- Ties two plastic blocks of an air manifold together across their joint. A sliding wedge pulls on the pin to close the joint.
- Datum: the joint face, with the pin square to it.
- Left block: glass-filled PBT, moulded, and it carries the pin for life. On the pin's axis it is solid for only 4.3 mm behind the joint face.
- Right block: the pin enters through a 5.4 mm hole, 6.2 mm deep.
- The wedge is a fork with a 2.9 mm slot. It slides in across the pin and bears toward the right at 4.6 mm from the joint face. It is 1.6 mm thick on the pin's axis and 2 mm at most.
- Pull: 138 N all the time, from a gasket, 240 N in service, with the supply at 7 bar, and 390 N at worst, with the exhaust blocked.
- Dry air, -10 to 50 °C.
- Quantity: 120,000 a year.

A 138 N pull that never lets go, 240 N in service and up to 390 N at worst, would make a plastic hook creep, so the pin is metal, moulded into the left block as an insert. All its shapes are round, and free-cutting brass turns quickly from bar.

The fork's 2.9 mm slot allows a 2.6 mm neck. Its 5.3 mm² sees 390/5.3 = 73 MPa, modest for brass. The neck runs from 2.0 to 4.6 mm beyond the joint, which leaves the fork free on its near side. The 5 mm head passes the 5.4 mm hole, and its chamfered end helps it in.

In the PBT the pin ends in a 7.5 mm flange, 1 mm thick, behind 2.3 mm of plastic. The flange bears on 24.5 mm² around the 5 mm shank, or 16 MPa. It ends 3.3 mm deep, so 1 mm of plastic remains behind it.

The model, in build123d:

```python
"""Draw pin. Carries 138 N all the time, 240 N in service and 390 N at worst. The joint face is at z = 0, and the head points to +z, into the right block."""

from build123d import *

EDGE_R = 0.4
WALL = 2.3
PIN_D = 5
NECK_D = 2.6
NECK_X = 2
HEAD_X = 4.6
HEAD_T = 1.3
ANCHOR_D = 7.5
ANCHOR_T = 1


def turned(profile):
    with BuildPart() as form:
        with BuildSketch(Plane.XZ):
            Polygon(*profile, align=None)
        revolve(axis=Axis.Z)
    return form.part


r, neck, anchor, tip = PIN_D / 2, NECK_D / 2, ANCHOR_D / 2, HEAD_X + HEAD_T

result = turned([(0, -WALL - ANCHOR_T), (anchor, -WALL - ANCHOR_T), (anchor, -WALL), (r, -WALL), (r, NECK_X), (neck, NECK_X),
               (neck, HEAD_X), (r, HEAD_X), (r, tip - EDGE_R), (r - EDGE_R, tip), (0, tip)])
```
